- Holds one side of a small FPV camera in a drone's nose and keeps vibration from it. A second one holds the other side; one design for both would save a tool.
- It grips a round post, 5 mm in diameter and 32 mm long, that stands between two plates. It's slid on from the end before the upper plate is fitted.
- Measured from the post's axis, the camera's side face is 9 mm inward, and the camera sits behind the post.
- The plates are cut away for the camera up to 23 mm behind the post.
- The camera has an M2 screw in its side. The builder sets the tilt by hand and tightens the screw, whose head must not stand out.
- The load is the camera's weight, a few tens of grams, and knocks.
- 1,000 a year, low price.

Damping and a friction grip both ask for a soft material, and at 1,000 a year a small tool serves the price, so this is moulded TPU. It's parted at mid-height with 2° of draft each way. The screw's hole and recess lie across that draw, so the tool also needs a side core, which pulls out on the side away from the camera. The two halves are alike, so turning the part over gives the holder for the other side.

A 9 mm sleeve, as tall as the post, surrounds it. The bore is 5.3 mm at the ends and narrows to 4.7 mm in the middle, so it starts easily and then grips by 0.3 mm.

A web leads from the sleeve to a 5 mm wall whose face meets the camera 9 mm inward of the post. The wall ends 19 mm behind the post, short of the cut-out's end. A 2.2 mm hole, 13 mm behind the post, takes the M2 screw, and a recess 2 mm deep sinks its head and leaves 3 mm of rubber to clamp.

CAD program (OpenSCAD, mm):

```openscad
// Camera holder. The half on the +x side, about the middle of its standoff; turned over, it is the other half.

$fn = 96;

DRAFT = 2;
PLATE_T = 3.5;  // the post is as long as the drone's arm tube is high, plus twice this
M2_CLEAR = 2.2;
TUBE = 25;
TUBE_Z = 35.5;  // the arm tube's underside above the floor
TUBE_TOP = TUBE_Z + TUBE;
BODY_Z = TUBE_Z - PLATE_T;
BODY_TOP = TUBE_TOP + PLATE_T;
NOSE_X = 18.5;
STANDOFF_D = 5;
LONG_STANDOFF_L = BODY_TOP - BODY_Z;
CAMERA_W = 19;  // micro FPV camera, M2 side screws
CAMERA_SLEEVE_D = 9;
CAMERA_WALL = 5;
CAMERA_REACH = 19;
// the bore narrows to its middle, where it grips the standoff
CAMERA_MOUTH = STANDOFF_D + 0.3;
CAMERA_WAIST = STANDOFF_D - 0.3;
// where the web leaves the sleeve and meets the wall
CAMERA_NECK = 3;
CAMERA_FACE_Y = 7;
CAMERA_BACK_Y = 9;
CAMERA_SCREW_Y = 13;
CAMERA_RECESS_H = 17;
CAMERA_RECESS_W = 5;
CAMERA_RECESS_DEPTH = 2;
CAMERA_RECESS_DRAFT = 3;

eps = 0.01;
crease = 0.01;  // radius of the creases between sleeve and web

face = CAMERA_W / 2 - NOSE_X;
back = face + CAMERA_WALL;

// Directions that the web's two slanting sides face
back_side = atan2(CAMERA_BACK_Y - CAMERA_NECK, back - CAMERA_NECK) - 90;
face_side = atan2(-CAMERA_NECK - CAMERA_FACE_Y, -CAMERA_NECK - face) + 270;

// Angles on the sleeve where those sides leave it
sleeve_r = CAMERA_SLEEVE_D / 2;
back_crease = back_side + acos([CAMERA_NECK, CAMERA_NECK] * unit(back_side) / sleeve_r);
face_crease = face_side - acos([-CAMERA_NECK, -CAMERA_NECK] * unit(face_side) / sleeve_r);

function unit(a) = [cos(a), sin(a)];

// Arc whose outward normal turns from a0 to a1, moved inwards by inset; r < 0 is a hollow arc.
function arc(centre, r, a0, a1, inset) =
    let (n = max(2, ceil(abs(a1 - a0) / 360 * $fn)))
    [for (i = [0:n]) centre + (r - inset) * unit(a0 + (a1 - a0) * i / n)];

// Rounded corner at p between sides that face a0 and a1.
function corner(p, r, a0, a1, inset) =
    arc(p - r * (unit(a0) + unit(a1)) / (1 + unit(a0) * unit(a1)), r, a0, a1, inset);

// Sleeve and web, counterclockwise.
function outline(inset) = concat(
    arc([0, 0], sleeve_r, face_crease - 359, back_crease - 1, inset),
    corner(sleeve_r * unit(back_crease), -crease, back_crease, back_side, inset),
    corner([back, CAMERA_BACK_Y], -2, back_side, 0, inset),
    corner([back, CAMERA_REACH], 1, 0, 90, inset),
    corner([face, CAMERA_REACH], 1, 90, 180, inset),
    corner([face, CAMERA_FACE_Y], 3, 180, face_side, inset),
    corner(sleeve_r * unit(face_crease), -crease, face_side, face_crease, inset)
);

// The outline, widest at z = 0 and drafted towards both ends.
module body() {
    h = LONG_STANDOFF_L / 2;
    middle = outline(0);
    end = outline(h * tan(DRAFT));
    n = len(middle);
    polyhedron(
        points = concat(
            [for (p = end) [p.x, p.y, -h]],
            [for (p = middle) [p.x, p.y, 0]],
            [for (p = end) [p.x, p.y, h]]
        ),
        faces = concat(
            [[for (i = [0:n - 1]) i]],
            [[for (i = [n - 1:-1:0]) 2 * n + i]],
            [for (k = [0, n], i = [0:n - 1]) [k + i, k + n + i, k + n + (i + 1) % n]],
            [for (k = [0, n], i = [0:n - 1]) [k + i, k + n + (i + 1) % n, k + (i + 1) % n]]
        ),
        convexity = 6
    );
}

module bore() {
    for (m = [0, 1])
        mirror([0, 0, m])
            cylinder(h = LONG_STANDOFF_L / 2 + eps, r1 = CAMERA_WAIST / 2, r2 = CAMERA_MOUTH / 2);
}

// The recess for the head of the camera's side screw, and its hole.
module camera_screw_seat() {
    slope = tan(CAMERA_RECESS_DRAFT);
    translate([back, CAMERA_SCREW_Y, 0])
        rotate([0, -90, 0]) {
            hull()
                for (side = [-1, 1])
                    translate([side * (CAMERA_RECESS_H - CAMERA_RECESS_W) / 2, 0, -eps])
                        cylinder(
                            h = CAMERA_RECESS_DEPTH + eps,
                            r1 = CAMERA_RECESS_W / 2 + eps * slope,
                            r2 = CAMERA_RECESS_W / 2 - CAMERA_RECESS_DEPTH * slope
                        );
            translate([0, 0, -eps])
                cylinder(h = CAMERA_WALL + 2 * eps, d = M2_CLEAR);
        }
}

difference() {
    body();
    bore();
    camera_screw_seat();
}
```
